The battery of this robot hangs low between two chassis rails, and needs something to sit in. Datum: the centre of the battery's underside. The battery is 197 mm wide, 165 long and weighs 14 kg. The rails run fore and aft at 133.35 mm either side; they are 25.4 mm wide, with their undersides 87.4 mm above datum and a slot for M6 nuts along each. Two bars across the battery's top pull it down with four M6 rods, at 58 mm to each side and 86.5 mm fore and aft. A cable post, 12 mm in diameter with an M4 thread, must stand at rail level, 153 mm to the right and 168 mm ahead. Behind the battery, stay within 110 mm for the rear axle. Allow 3 g for thresholds. One a year.

A hanging trough with a flange under each rail is one folded sheet: 3.2 mm 5052-H32, which takes the six bends at a 4 mm inside radius without cracking.

The walls stand 208.8 mm apart, so the battery drops in with 6 mm to spare each side. The flanges run out to 165 mm, past the rails, which gives the cable post its seat. For the same post the tray reaches 185 mm forward; behind, it ends at 100. The flanges' outer edges turn down 25 mm and stiffen them; a row of 5 mm holes runs along each.

At 3 g the battery weighs 412 N. On a 165 mm strip of floor spanning 209 mm, that is 10.8 N m and 38 MPa. Four 6.6 mm holes meet the rails, and four take the rods.

CAD program (CadQuery, mm):

```python
"""Battery tray. Its origin lies under the battery's middle, on the tray's floor."""

import cadquery as cq

THIN = 3.2
CLEAR = {2: 2.4, 3: 3.4, 4: 4.5, 5: 5.5, 6: 6.6, 8: 9}
BEND_R = 4
RAIL = 25.4
CHASSIS_TOP = 177.8
CHASSIS_LOW = CHASSIS_TOP - RAIL
SIDE_X = 133.35
BATTERY_Y = 650
BATTERY_Z = 65
TRAY_FRONT, TRAY_REAR, TRAY_WALL, TRAY_LIP_X, TRAY_LIP, TRAY_SCREWS = 465, 750, 106, 165, 25, (490, 725)
STRAP_BAR_X = 58
STRAP_BAR_SPAN = 173
TRAY_POST = (-153, 482)
RIVET_HOLE = 5

top = CHASSIS_LOW - BATTERY_Z
side = [
    (TRAY_WALL + THIN / 2, -THIN),
    (TRAY_WALL + THIN / 2, top - THIN),
    (TRAY_LIP_X - THIN, top - THIN),
    (TRAY_LIP_X - THIN, top - TRAY_LIP),
    (TRAY_LIP_X, top - TRAY_LIP),
    (TRAY_LIP_X, top),
    (TRAY_WALL - THIN / 2, top),
    (TRAY_WALL - THIN / 2, 0),
]

# The folded sheet, with its bends rounded inside and then outside
part = (
    cq.Workplane("XZ", origin=(0, TRAY_REAR - BATTERY_Y, 0))
    .polyline(side + [(-x, z) for x, z in reversed(side)])
    .close()
    .extrude(TRAY_REAR - TRAY_FRONT)
)
part = (
    part.edges("|Y")
    .filter(lambda e: min(abs(e.Center().z), abs(e.Center().z - (top - THIN))) < 0.01)
    .fillet(BEND_R)
)
part = part.edges("|Y and (>Z or <Z)").fillet(BEND_R + THIN)

# Screw holes and post hole in the flanges
part = (
    part.copyWorkplane(cq.Workplane("XY", origin=(0, 0, top)))
    .pushPoints([(s * SIDE_X, y - BATTERY_Y) for s in (1, -1) for y in TRAY_SCREWS])
    .hole(CLEAR[6], THIN)
)
part = (
    part.copyWorkplane(cq.Workplane("XY", origin=(0, 0, top)))
    .pushPoints([(TRAY_POST[0], TRAY_POST[1] - BATTERY_Y)])
    .hole(CLEAR[4], THIN)
)

# Strap bar holes in the floor
part = (
    part.copyWorkplane(cq.Workplane("XY"))
    .rarray(2 * STRAP_BAR_X, STRAP_BAR_SPAN, 2, 2)
    .hole(CLEAR[6], THIN)
)

# Rivet holes in the lips
for x in (TRAY_LIP_X, THIN - TRAY_LIP_X):
    part = (
        part.copyWorkplane(
            cq.Workplane("YZ", origin=(x, (TRAY_FRONT + TRAY_REAR) / 2 - BATTERY_Y, top - TRAY_LIP + 8))
        )
        .rarray(RAIL, 1, 11, 1)
        .hole(RIVET_HOLE, THIN)
    )

result = part
```
